A robot joint's gearbox needs the turning plate that its link bolts to. We use 240 a year, and the worst joint peaks at 90 N m. Take z = 0 at the link's face, minus into the drive.

Link side: a 12 mm centring bore. On a 30 mm circle, six M4 screws at 30, 90, 150 degrees and so on, and three 4 mm dowels at 0, 120 and 240. Any link must fit any drive.

Drive side: the bearing's inner ring, 40 x 5, lies at z = -8.5 to -3.5. The gear cage's face is at z = -8.5. A ledge round it, at z = -8.7, must clamp that ring through a shim, nominally 0.2 mm and picked to suit each ring, as they come up to 0.12 mm narrow. The cage has M3 threads on the same circle at 60, 180 and 300 degrees. Its own 4 mm dowels share the link's dowel positions. The rotor's front bearing, 19 x 5, starts at z = -8.45 and has a 1 mm spring washer ahead of it. An encoder stem screws in on the axis, M2.5.

An O-ring, 42.5 x 1, seals against a fixed 44.2 mm bore.

Six M4 screws hold about 6 x 5 kN x 0.15 x 15 mm = 67 N m by friction, which is short of 90. The dowels must carry the peak, at 90 / (3 x 0.015) = 2 kN each, or 125 MPa on a 4 mm length of hole. That calls for 7075. The holes are reamed H7 and placed within 0.02 mm so that links interchange, and they go right through to serve the cage's dowels too.

The body is turned. A 40 mm journal carries the bearing, and a 44 mm shoulder traps it. The plate is 8.45 mm thick, 0.05 short of the cage, so with the shim picked to make up a narrow ring, the M3 screws pull up on the bearing ring and not on the plate.

Twelve holes share the 30 mm circle at 30 degree steps. The M3 heads sink 3.5 mm below the face, and 2.7 mm of metal remains between a head's recess and the next M4 thread. The O-ring's groove is 42.5 mm at its floor, which gives 15% squeeze.

The part in build123d (millimetres):

```python
"""Output flange."""

import math
from collections import namedtuple
from build123d import *

CLEAR = {2.5: 2.9, 3: 3.4, 4: 4.5, 5: 5.5, 6: 6.6}
SINK = {2.5: 5.2, 3: 6.2, 4: 7.8, 5: 9.5}  # counterbores
PLAY = 0.06
LEAD = 0.4
SEAT_NIP = 0.01
Bearing = namedtuple("Bearing", "bore outside width under shoulder nose screw_r screws")  # under: from the output's face; the rest is what clamps it
SLIM = Bearing(40, 51, 5, 3.5, 44, 64, 28.5, 6)  # crossed rollers for a tilt of 60 N m: arms, ankles, and forks with an idler
OUT_R, DOWEL_D, PILOT_D, PILOT_H = 15, 4, 12, 2.5
DRAW = 0.05
FLANGE_T, CARRIER_SEAT, WIDE_CARRIER_R = 8.5 - DRAW, 3.5, 21  # the wide carrier's screws stand close to the ring that they clamp
SEAL = (42.5, 1)
SEAL_GROOVE = (-2.7, -1.4)
STEM_THREAD = 2.5
CABLE_TUBE = (6.5, 8)
TUBE_PITCH = 0.5
TUBE_SEAT = 4
TUBE_THREAD = 3.2
TIP_BEARING = (10, 19, 5)
WAVE_WASHER = (15.3, 18.6, 0.25, 1)  # bore, outside, sheet, height at 25 N; 1.9 high when free


def polar(radius, angles, centre=(0, 0)):
    return [(centre[0] + radius * math.cos(math.radians(a)), centre[1] + radius * math.sin(math.radians(a))) for a in angles]


def spaced(count, first=0.0):
    return [first + k * 360 / count for k in range(count)]


def output_bolts(toward=0, centre=(0, 0)):
    return polar(OUT_R, spaced(6, toward + 30), centre)


def output_dowels(toward=0, centre=(0, 0)):
    return polar(OUT_R, spaced(3, toward), centre)


def carrier_bolts(bearing):
    return polar(OUT_R, spaced(3, 60)) if bearing is SLIM else polar(WIDE_CARRIER_R, spaced(8, 22.5))


POCKET_Z = TIP_BEARING[2] + WAVE_WASHER[3] - FLANGE_T  # the floor of the tip bearing's pocket, from the flange's face
ACROSS = {"x": Plane.YZ, "y": Plane(origin=(0, 0, 0), x_dir=(1, 0, 0), z_dir=(0, -1, 0)), "z": Plane.XY}  # sketches show (y, z), (x, z), (x, y)
ALONG = {"x": Vector(1, 0, 0), "y": Vector(0, 1, 0), "z": Vector(0, 0, 1)}
CUT = Mode.SUBTRACT


def point(axis, spot, at):
    """The sketch point on the plane across that axis."""
    return ACROSS[axis].from_local_coords(spot) + ALONG[axis] * at


def discs(centres, d):
    return [Face(Wire.make_circle(d / 2, Plane(origin=(*c, 0)))) for c in centres]


def prism(sketch, axis, start, end, mode=Mode.ADD):
    """Extrudes a sketch, or several, from start to end along the axis."""
    faces = [f for s in (sketch if isinstance(sketch, list) else [sketch]) for f in s.faces()]
    there = Location(ALONG[axis] * start) * ACROSS[axis].location
    extrude([f.moved(there) for f in faces], amount=abs(end - start), dir=ALONG[axis] * math.copysign(1, end - start), mode=mode)


def holes(axis, centres, d, start, end):
    prism(discs(centres, d), axis, start, end, CUT)


def sunk(axis, centres, size, start, seat, end):
    """Counterbored holes; the heads bear on seat."""
    holes(axis, centres, SINK[size], start, seat)
    holes(axis, centres, CLEAR[size], seat, end)


def lead_in(axis, centres, d, at, inward, size=LEAD):
    """Chamfers the mouths of bores that go in along the axis (inward 1) or against it (-1)."""
    add([Solid.make_cone(d / 2 + size, d / 2, size, Plane(origin=point(axis, c, at), z_dir=ALONG[axis] * inward)) for c in centres], mode=CUT)


def turned(profile, mode=Mode.ADD):
    """Revolves corners (radius, z) about z; a third number chamfers the corner."""
    points = []
    for k, corner in enumerate(profile):
        here = Vector(corner[0], 0, corner[1])
        beside = [Vector(p[0], 0, p[1]) for p in (profile[k - 1], profile[(k + 1) % len(profile)])]
        points += [here + (p - here).normalized() * corner[2] for p in beside] if len(corner) > 2 else [here]
    revolve(Face(Wire.make_polygon(points)), Axis.Z, mode=mode)


def tube(bore, outside, z0, z1):
    return [(bore / 2, z0), (outside / 2, z0), (outside / 2, z1), (bore / 2, z1)]


bearing = SLIM
hollow = False

journal, shoulder, pilot = (bearing.bore + SEAT_NIP) / 2, bearing.shoulder / 2, (PILOT_D - PLAY) / 2
with BuildPart() as output:
    turned([(0, -FLANGE_T), (journal, -FLANGE_T, 0.3), (journal, -bearing.under), (shoulder, -bearing.under), (shoulder, 0, LEAD), (pilot, 0), (pilot, PILOT_H, LEAD), (0, PILOT_H)])
    if bearing is SLIM:
        turned(tube(SEAL[0], bearing.shoulder, *SEAL_GROOVE), CUT)
    holes("z", [(0, 0)], TIP_BEARING[1] + PLAY / 2, -FLANGE_T, POCKET_Z)
    lead_in("z", [(0, 0)], TIP_BEARING[1] + PLAY / 2, -FLANGE_T, 1, 0.3)
    holes("z", [(0, 0)], CABLE_TUBE[0] if hollow else STEM_THREAD, POCKET_Z, PILOT_H)
    if hollow:
        holes("z", [(0, 0)], CABLE_TUBE[1], POCKET_Z, POCKET_Z + TUBE_THREAD)
        holes("z", [(0, 0)], CABLE_TUBE[1] - TUBE_PITCH, POCKET_Z, POCKET_Z + TUBE_SEAT)
        lead_in("z", [(0, 0)], CABLE_TUBE[0], PILOT_H, -1)
    holes("z", output_bolts(), 4, -FLANGE_T, 0)
    holes("z", output_dowels(), DOWEL_D, -FLANGE_T, 0)
    sunk("z", carrier_bolts(bearing), 3, 0, -CARRIER_SEAT, -FLANGE_T)

result = output.part
```
